- Upper shell of a mains-powered bench instrument; spills and 70% ethanol must stay out.
- Datum: x centre, y rear, z bench.
- Base: rim z 70.5, 250 x 410.5 from y 1.5; tongue 246.6 wide, up to z 74; screws rise at x ±70, y 385, z 120.
- Deck: top z 200, M3 threads at x ±106, y 20/218.
- Posts, 9.5 mm: x ±49.5, y 24; x ±90.5, y 135.
- Foam seal, 204 x 124 x 3, centred on y 135: glued under the top face round the plate opening; it lies on the tray's rim and grips the two posts at y 135.
- Lid: 213.4 wide, rests at z 212, swings 95° about y 24, z 222 on a 2.9 mm rod that enters sideways. Two 1.4 mm spring legs stand at x ±61.3, y 19.25.
- Plates, 127.76 x 85.48, are set by hand at y 135, over a tray 138 x 112, rim z 207.
- Flat cable, 31 wide: x −20, y 33, through a grommet 44 x 13 x 3 glued on the deck. Lamp, 5 mm: x −80, y 290.
- Rear panel: 196 wide, top z 142.5; hot air leaves above it.
- 1,500 a year.

This shell has to keep liquid out round a plate opening, four posts, a cable and an air outlet. I mould it in flame-rated PC-ABS with 3 mm walls and draft, since folded sheet would need separate parts for lips and bosses.

The opening is 132 x 106 mm, which leaves 10 mm beside the plate's long edges for fingers. A 2 mm lip round it hangs to z 205, below the tray's rim and 1 mm clear inside it, so drips fall into the tray.

Hinge posts and cable come out through a plinth 5.5 mm above the top face, so a puddle there doesn't run in. The other two posts pass through the flat top face in 10.5 mm holes, which the foam seal under it closes. The lid lies between two raised cheeks with 2.3 mm to spare each side. A 7 mm hole, drilled through each cheek on the hinge axis, lets the rod in. Left open, both holes would lead through the hollow cheeks into the case, and a spill could get in. So once the rod is in, I close each hole from outside with a plug of soft silicone rubber, 7.3 mm thick and 12.5 mm long under a thin head. The cheek's two walls span 12.7 mm there, so the plug closes both and stays clear of the lid. It has to be pulled out again before the rod can be.

Air leaves by 2 x 8 slots in a rear recess. They tilt 4.5° and taper 5.5° a side, which leaves 1° of draft, so one straight slide in the mould forms them all.

CAD program (CadQuery, mm):

```python
"""Housing."""

import cadquery as cq
from math import hypot, radians, tan

HALF, DEPTH, HEIGHT = 125, 412, 319
WALL, DRAFT, CORNER, EDGE = 3, 1, 22, 5
SEAM = 71.5
TOP = 212
CHEEK = 230
LIP = 3  # tongue at the seam
PROUD, FRAME_HALF, MOUTH_HALF, RECESS = 1.5, 102.7, 100, 11
LEDGE, RECESS_TOP, BROW = 143, 205.5, 10
TROUGH_HALF, FLARE, SCOOP, SCOOP_END = 109, 6, 200.5, 26
KNEE, FASCIA, RIM = 265, 32, 5  # sloping front
VENT_L, VENT_H, VENT_X, VENT_TOP, VENT_PITCH, LOUVRE = 77, 4.2, 39.4, 196.3, 5.8, 4.5
HOUSING_SCREWS = [(x, y) for x in (-106, 106) for y in (20, 218)]
TOWERS, TOWER_TOP = [(x, 385) for x in (-70, 70)], 120  # screw the base to the housing's front
LAMP_AT, LAMP_Z = (-80, 290), 189
HINGE_Y = 24
HINGE_Z = 222
ROD_D = 3
ROD_PLAY = 0.1
POST_X = 49.5
POST_D = 9.5
POST_BORE = 3.2
PLINTH_HALF, PLINTH_Y, PLINTH_TOP = 56, (17.9, 39), 217.5
COIL_X = 61.3
COIL_R = 4.75
COIL_WIRE = 1.4
FLEX_X, FLEX_Y, FLEX_W = -20, 33, 31
GROMMET_T = 3
FLEX_SLOT = (FLEX_W + 4, 4)
ACCESS_D = 7  # the rod is pushed in through the cheeks, then a rubber plug closes each hole
DECK_Z = 196
DECK_T = 4
DECK_TOP = DECK_Z + DECK_T
BLOCK_Y = 135
SQUEEZE = 0.6
OPENING, DRIP_LIP, DRIP_Z = (132, 106), 2, 205  # room for an SBS plate and two fingers
LID_HALF = 106.7
CATCH_X = 90.5


def slope(angle):
    return tan(radians(angle))


def span(size, middle=0):
    return middle - size / 2, middle + size / 2


ROD = ROD_D - ROD_PLAY
POST_Y = HINGE_Y + (POST_BORE - ROD) / 2  # the set screws press the rod to the rear of its holes
HINGE_POSTS, CATCH_POSTS = [(x, POST_Y) for x in span(2 * POST_X)], [(x, BLOCK_Y) for x in span(2 * CATCH_X)]


def box(x, y, z, r=0, draft=0):
    """A block over the spans x and y, from z[0] to z[1]; it narrows that way by its draft."""
    plan = cq.Sketch().rect(abs(x[1] - x[0]), abs(y[1] - y[0]))
    if r:
        plan = plan.vertices().fillet(r)
    plane = cq.Plane((sum(x) / 2, sum(y) / 2, z[0]), (1, 0, 0), (0, 0, z[1] - z[0]))
    return cq.Workplane(plane).placeSketch(plan).extrude(abs(z[1] - z[0]), taper=draft)


def pins(places, z, d, draft=0):
    """Round bosses or holes from z[0] to z[1]; they narrow that way by their draft."""
    h = abs(z[1] - z[0])
    way = cq.Vector(0, 0, z[1] - z[0])
    solids = []
    for x, y in places:
        foot = cq.Vector(x, y, z[0])
        if draft:
            solids.append(cq.Solid.makeCone(d / 2, d / 2 - h * slope(draft), h, foot, way))
        else:
            solids.append(cq.Solid.makeCylinder(d / 2, h, foot, way))
    return cq.Workplane(obj=cq.Compound.makeCompound(solids))


def outline(points, grow=0):
    """A face through points (u, v) or (u, v, corner radius)."""
    wire = cq.Wire.makePolygon([cq.Vector(p[0], p[1], 0) for p in points], close=True)
    for u, v, r in (p for p in points if len(p) > 2):
        corner = min(wire.Vertices(), key=lambda p: hypot(p.X - u, p.Y - v))
        wire = wire.fillet2D(r, [corner])
    if grow:
        wire = wire.offset2D(grow, "intersection")[0]
    return cq.Sketch().face(wire)


def side(points, x, grow=0):
    """A section (y, z) drawn out over the span x."""
    return cq.Workplane("YZ", origin=(x[0], 0, 0)).placeSketch(outline(points, grow)).extrude(x[1] - x[0])


def mirrored(half):
    return [*half, *[(-p[0], *p[1:]) for p in reversed(half)]]


def rim(body, way=1):
    """The edges where the faces that look up (or down) meet the walls."""
    edges = [e for f in body.faces().vals() if way * f.normalAt().z > 0.5 for e in f.Edges()]
    return [e for e in edges if sum(e.isSame(other) for other in edges) == 1]


def trough(grow):
    """The hollow between the cheeks: a scoop at the rear, the deck, and the sloping front."""
    half = [(TROUGH_HALF + FLARE * (1 + 10 / SCOOP_END), -10), (TROUGH_HALF, SCOOP_END, 30), (TROUGH_HALF, DEPTH + 10)]
    # the plan holds at TOP; the walls lean outwards above it
    plan = outline(mirrored(half), grow + (CHEEK + 1 - TOP) * slope(DRAFT))
    hollow = (
        cq.Workplane(cq.Plane((0, 0, CHEEK + 1), (-1, 0, 0), (0, 0, -1)))
        .placeSketch(plan)
        .extrude(CHEEK - SEAM, taper=DRAFT)
        .intersect(side([(-SCOOP_END, 2 * SCOOP - TOP), (SCOOP_END, TOP, 15), (KNEE, TOP, 55),
                         (DEPTH + 20, TOP - (DEPTH + 20 - KNEE) * slope(FASCIA)),
                         (DEPTH + 20, HEIGHT), (-SCOOP_END, HEIGHT)], (-HALF, HALF), grow))
    )
    return hollow.newObject([e for e in rim(hollow, -1) if abs(e.Center().x) > 1]).fillet(4 + grow)


def housing_form(inset):
    form = box(span(2 * (HALF - inset)), (PROUD + inset, DEPTH - inset), (SEAM, CHEEK + 1), CORNER - inset, DRAFT)
    form = form.intersect(
        side([(-10, 0), (DEPTH + 10, 0), (DEPTH + 10, TOP + RIM - (DEPTH + 10 - KNEE) * slope(FASCIA)),
              (KNEE - (CHEEK - TOP - RIM) / slope(FASCIA), CHEEK, 90), (-10, CHEEK)], span(3 * HALF), -inset)
    )
    return (
        form.newObject(rim(form)).fillet(EDGE - inset)
        .cut(trough(inset))
        .union(box(span(2 * (PLINTH_HALF - inset)), (PLINTH_Y[0] + inset, PLINTH_Y[1] - inset),
                   (TOP - 6, PLINTH_TOP - inset), 4 - inset, DRAFT / 2))
    )


def hood():
    """The raised frame round the rear recess."""
    return box(span(2 * FRAME_HALF), (0, SCOOP_END + 10), (SEAM, TOP), 0, DRAFT / 2).intersect(
        side([(0, SEAM), ((TOP - 4 - SEAM) * slope(DRAFT), TOP - 4, 2), (BROW, TOP), (DEPTH, TOP), (DEPTH, SEAM)], (-HALF, HALF))
    )


def housing_room():
    return (
        housing_form(WALL)
        .union(box(span(2 * (FRAME_HALF - 2 * WALL)), (RECESS, SCOOP_END + 8), (SCOOP, TOP - WALL), 0, DRAFT))
        .union(box(span(2 * HALF - WALL), (PROUD + WALL / 2, DEPTH - WALL / 2), (SEAM, SEAM + LIP), CORNER - WALL / 2, DRAFT))
        .cut(box(span(2 * (MOUTH_HALF + WALL + 0.2)), (-10, RECESS + WALL + 0.5), (TOP, SEAM), 0, DRAFT / 2))
        .cut(pins(HOUSING_SCREWS, (TOP + 1, DECK_TOP), 12, DRAFT))
        .union(pins(HINGE_POSTS, (TOP - WALL - 1, PLINTH_TOP), POST_D + 0.7, DRAFT / 2))
        # drip lip, the chimney that pinches the grommet, and bosses for base and lamp
        .cut(box(span(OPENING[0] + 2 * DRIP_LIP), span(OPENING[1] + 2 * DRIP_LIP, BLOCK_Y), (TOP - WALL, DRIP_Z), 6, DRAFT))
        .cut(box(span(FLEX_SLOT[0] + 5, FLEX_X), span(FLEX_SLOT[1] + 5, FLEX_Y),
                 (PLINTH_TOP, DECK_TOP + GROMMET_T - SQUEEZE), 3, DRAFT))
        .cut(pins(TOWERS, (TOWER_TOP + 20, TOWER_TOP), 7.8, DRAFT))
        .union(pins(TOWERS, (TOWER_TOP, TOWER_TOP + 12), 2.95, DRAFT / 2))
        .cut(pins([LAMP_AT], (LAMP_Z + 9, LAMP_Z + 1), 9, DRAFT))
    )


def rear_recess():
    """The panel's opening and, over the sloping ledge, the recess with its louvres."""
    recess = (
        cq.Workplane(cq.Plane((0, -40, 0), (1, 0, 0), (0, 1, 0)))
        .rect(2 * (MOUTH_HALF + 40 * slope(2)), 2 * (RECESS_TOP + 43 * slope(2)))
        .extrude(40 + RECESS + WALL + 1, taper=2)
        .intersect(side([(-40, SEAM), (RECESS + WALL + 1, SEAM), (RECESS + WALL + 1, LEDGE), (0, LEDGE + 0.3), (0, LEDGE + 1.3),
                         (RECESS, LEDGE + 6.3), (RECESS + 0.5, HEIGHT), (-40, HEIGHT)], (-HALF, HALF)))
    )
    for x in (-VENT_X, VENT_X):
        for k in range(8):
            plane = cq.Plane((x, RECESS, VENT_TOP - k * VENT_PITCH), (1, 0, 0), (0, 1, slope(LOUVRE)))
            recess = recess.union(
                cq.Workplane(plane).workplane(offset=-1).slot2D(VENT_L, VENT_H).extrude(WALL + 2, taper=LOUVRE + DRAFT)
            )
    return recess


def make_housing():
    housing = housing_form(0).union(hood())
    for x in (-COIL_X, COIL_X):
        housing = housing.union(box(span(5.5, x), (PLINTH_Y[0], HINGE_Y - 2), (TOP, TOP + 1.2), 0, 8))
    housing = (
        housing.cut(housing_room())
        .cut(rear_recess())
        .cut(box(span(86), (PLINTH_Y[0] - 1, PLINTH_Y[0] + 1.2), (PLINTH_TOP + 1, PLINTH_TOP - 2), 0, DRAFT))
        .cut(pins(CATCH_POSTS, (TOP + 1, TOP - WALL - 1), POST_D + 1, DRAFT))
        .cut(pins([LAMP_AT], (TOP, LAMP_Z), 5.1))
        .cut(pins([(x, HINGE_Y - COIL_R) for x in (-COIL_X, COIL_X)], (TOP + 2, TOP - WALL - 1), COIL_WIRE + 0.3))
        .cut(box(span(FLEX_SLOT[0], FLEX_X), span(FLEX_SLOT[1], FLEX_Y), (PLINTH_TOP + 1, DECK_TOP), 1.5, DRAFT / 2))
        .cut(box(span(OPENING[0]), span(OPENING[1], BLOCK_Y), (TOP + 1, DRIP_Z - 1), 4, DRAFT / 2))
        .cut(pins(HOUSING_SCREWS, (TOP + 6, DECK_TOP + WALL), 7.2, DRAFT))
        .cut(pins(HOUSING_SCREWS, (DECK_TOP + WALL, DECK_TOP), 3.6))
    )
    for s in (-1, 1):
        housing = housing.cut(
            cq.Workplane("YZ", origin=(s * LID_HALF, HINGE_Y, HINGE_Z)).circle(ACCESS_D / 2).extrude(s * (HALF - LID_HALF))
        )
    return housing


result = make_housing()
```
